Four small lights show which way a toy quadcopter points. Each needs a piece that brings the light of an LED inside the arm out to where it's seen from the side.

Datum: the seat in the arm, z = 0, up toward the LED. Below the seat runs a hole 1.0 mm long and 1.68 across, with three flats that touch a 1.62 circle. It opens into free air at z = -1.0; the floor is at z = -6.6. Above the seat is a round recess, 2.3 across, up to the circuit board at z = 1.7. The LED hangs from the board, so keep the top 0.9 mm free.

The piece goes in from above and must stay in through falls of 1 m, even where the sizes scatter. It carries no other load. We use 400,000 a year.

A headed pin does it, injection moulded in clear polycarbonate, which passes the light and isn't brittle in a fall.

The shank is 1.70 across through the hole, so the three flats grip it by 0.08. Below the hole it narrows to 1.60, which also leads it in. It stands 1.2 out of the arm, and its end is rounded by 0.6. The mould is spark-eroded there, so the tip comes out frosted and scatters light sideways.

The head is 2.2 across and 0.7 thick. It can't pass the hole, and it leaves 1.0 under the board for the LED. If a loose one slid up that whole 1.0, its 2.2 long shank would still reach through the hole. So it stays captive without glue.

Neither head nor shank widens away from the head's flat top face, where the mould parts.

The model, in CadQuery:

```python
"""Lens. z = 0 is the shoulder under its head."""

import cadquery as cq

KEEL_BOTTOM = 5.6
LENS_D, LENS_HEAD_D, LENS_HEAD_H, LENS_SEAT, LENS_TIP = 1.7, 2.2, 0.7, 6.6, 4.4

tip, grip = LENS_TIP - LENS_SEAT, KEEL_BOTTOM - LENS_SEAT
section = (
    cq.Sketch()
    .polygon([
        (0, tip), (LENS_D / 2 - 0.05, tip), (LENS_D / 2, grip), (LENS_D / 2, 0),
        (LENS_HEAD_D / 2 - 0.02, 0), (LENS_HEAD_D / 2, LENS_HEAD_H),
        (0, LENS_HEAD_H), (0, tip),
    ])
    .vertices(cq.selectors.NearestToPointSelector((LENS_D / 2, tip, 0)))
    .fillet(0.6)
    .reset()
)
lens = cq.Workplane("XZ").placeSketch(section).revolve(360, (0, 0, 0), (0, 1, 0))

result = lens
```
